- One long side of a rover's closed box, 244 mm long and 58 mm high. It carries two driven wheels.
- Datum: centre of the outer face; x along the box, y up, depth inward.
- Wheel axes at x = ±89, y = −13. Each gearmotor has a 12 mm boss and a 37 mm gearbox centred 7 mm above the axis, against the inner face. Four M3 screws lie (±15.5, 7) and (±7.75, 20.4) from the axis.
- On the outer face, the same screws hold each wheel's bearing housing. Its 44 mm flange is centred 8 mm above the axis, and its O-ring, 37 x 1.5 mm, seals on this wall round the boss and all four screws.
- End walls of 1.9 mm sheet have flanges reaching 23 mm in from the box's ends and edges bevelled 9 mm at 45 degrees. They join this wall at x = ±106, above and below. Silicone, gunned in once the walls are joined, seals the 0.5 mm corner seams and the bend reliefs.
- Lid screws at x = 0 and ±77, floor screws at 0 and ±60, all M3. These and the end joints are 8.5 mm deep.
- Each wheel puts up to 4.1 N m into the wall.
- Splashes outside; 600 a year.

Bent sheet gives web and flanges in one piece without a mould. I use 1.9 mm 5052-H32, which takes an inside bend radius of 1.9 mm, and anodise it.

The main flanges are 197 mm long and reach 15 mm inward, enough for rivet nuts in 5.1 mm holes at 8.5 mm depth. They clear the gearboxes by 2.6 mm.

At each end, two tabs 10.5 mm wide are bent one sheet thickness further in, so they lap under the end walls' flanges and one nut joins both layers. Slots 2 mm wide separate tabs from flanges and relieve the bends. The web's corners are cut to follow the end walls' bevels.

The 12.5 mm holes clear the motor bosses. The motor screws pass through 3.4 mm holes and clamp the web against the gearbox face, which stiffens it where the wheel's moment enters.

CAD program (FreeCAD, mm):

```python
"""Side wall."""

from math import cos, radians, sin, sqrt, tan

import FreeCAD as App
import Part
from FreeCAD import Vector

TYRE_R = 64
WHEELBASE = 178
BOX_W, BOX_L, BOX_H, BOX_Z = 204, 244, 58, 77
WALL, BEND_R, BEVEL = 1.9, 1.9, 9
SIDE_FLANGE, END_FLANGE = 15, 23                # reach from the wall's outer face
TAB_W = 10.5                                    # the side walls' tabs lap under the end walls' flanges
SEAM = 0.5
RELIEF = 2
SCREW_X, END_SCREW_Y, LID_SCREW_Y = 93.5, 106, 77
FLOOR_SCREW_Y = 60                              # their nuts stand clear of the gearboxes
RIVET_HOLE = 5.1
M3_HOLE = 3.4
SIDE_FLANGE_L = BOX_L - 2 * END_FLANGE - 2 * SEAM
TAB_X = SIDE_FLANGE_L / 2 + RELIEF + TAB_W / 2
GEARBOX_UP = 7
BOSS_D = 12
MOTOR_HOLES = [(15.5 * cos(radians(a)), GEARBOX_UP + 15.5 * sin(radians(a))) for a in range(0, 360, 60)]
MOTOR_SCREWS = MOTOR_HOLES[:4]


def line(a, b):
    return Part.makeLine(Vector(*a), Vector(*b))


def arc(a, b, c):
    return Part.Arc(Vector(*a), Vector(*b), Vector(*c)).toShape()


def flange_pair(height, x, length):
    """Two flanges that are bent from a side wall's web, with their outer faces this far apart, centred on x."""
    x0, y, r = x - length / 2, height / 2, BEND_R + WALL
    root, k = y - r, sqrt(0.5)
    section = Part.Wire([
        arc((x0, root, 0), (x0, root + r * k, r - r * k), (x0, y, r)),
        line((x0, y, r), (x0, y, SIDE_FLANGE)),
        line((x0, y, SIDE_FLANGE), (x0, y - WALL, SIDE_FLANGE)),
        line((x0, y - WALL, SIDE_FLANGE), (x0, y - WALL, r)),
        arc((x0, y - WALL, r), (x0, root + BEND_R * k, r - BEND_R * k), (x0, root, WALL)),
        line((x0, root, WALL), (x0, root, 0)),
    ])
    flange = Part.Face(section).extrude(Vector(length, 0, 0))
    return [flange, flange.mirror(Vector(0, 0, 0), Vector(0, 1, 0))]


SIDE_RIVETS = ([(x, -BOX_H / 2) for x in (-FLOOR_SCREW_Y, 0, FLOOR_SCREW_Y)] + [(x, BOX_H / 2) for x in (-LID_SCREW_Y, 0, LID_SCREW_Y)]
               + [(x, y) for x in (-END_SCREW_Y, END_SCREW_Y) for y in (WALL - BOX_H / 2, BOX_H / 2 - WALL)])

half_l, half_h = BOX_L / 2 - WALL - SEAM, BOX_H / 2 - WALL - SEAM
flange_root, tab_root = BOX_H / 2 - WALL - BEND_R, BOX_H / 2 - 2 * WALL - BEND_R

# a quarter of the web, with the reliefs beside the tab and the bevelled corner
bevel = BEVEL - (2 - sqrt(2)) * (WALL + SEAM)
corner_y = half_h - bevel
t = BEND_R * tan(radians(22.5))
x1 = SIDE_FLANGE_L / 2
x2, x3 = TAB_X - TAB_W / 2, TAB_X + TAB_W / 2
x4 = x3 + RELIEF
bevel_y = half_l + corner_y - x4
round_start = (half_l - t * sqrt(0.5), corner_y + t * sqrt(0.5), 0)
round_mid = (half_l - BEND_R + BEND_R * cos(radians(22.5)), corner_y - t + BEND_R * sin(radians(22.5)), 0)
round_end = (half_l, corner_y - t, 0)
outline = Part.Wire([
    line((0, 0, 0), (0, flange_root, 0)),
    line((0, flange_root, 0), (x1, flange_root, 0)),
    line((x1, flange_root, 0), (x1, tab_root, 0)),
    arc((x1, tab_root, 0), (x1 + RELIEF / 2, tab_root - RELIEF / 2, 0), (x2, tab_root, 0)),
    line((x2, tab_root, 0), (x3, tab_root, 0)),
    arc((x3, tab_root, 0), (x3 + RELIEF / 2, tab_root - RELIEF / 2, 0), (x4, tab_root, 0)),
    line((x4, tab_root, 0), (x4, bevel_y, 0)),
    line((x4, bevel_y, 0), round_start),
    arc(round_start, round_mid, round_end),
    line(round_end, (half_l, 0, 0)),
    line((half_l, 0, 0), (0, 0, 0)),
])
web = Part.Face(outline).extrude(Vector(0, 0, WALL))
web = web.fuse(web.mirror(Vector(0, 0, 0), Vector(1, 0, 0))).removeSplitter()
web = web.fuse(web.mirror(Vector(0, 0, 0), Vector(0, 1, 0))).removeSplitter()

flanges = flange_pair(BOX_H, 0, SIDE_FLANGE_L)
tabs = []
for x in (-TAB_X, TAB_X):
    tabs += flange_pair(BOX_H - 2 * WALL, x, TAB_W)
wall = web.multiFuse(flanges + tabs).removeSplitter()

holes = []
for x in (-WHEELBASE / 2, WHEELBASE / 2):
    axle = Vector(x, TYRE_R - BOX_Z, -WALL)
    holes.append(Part.makeCylinder(BOSS_D / 2 + 0.25, 3 * WALL, axle))
    for dx, dy in MOTOR_SCREWS:
        holes.append(Part.makeCylinder(M3_HOLE / 2, 3 * WALL, axle + Vector(dx, dy, 0)))
for x, y in SIDE_RIVETS:
    holes.append(Part.makeCylinder(RIVET_HOLE / 2, 4 * WALL, Vector(x, y - 2 * WALL, BOX_W / 2 - SCREW_X), Vector(0, 1, 0)))

result = wall.cut(holes).removeSplitter()
Part.show(result)
```
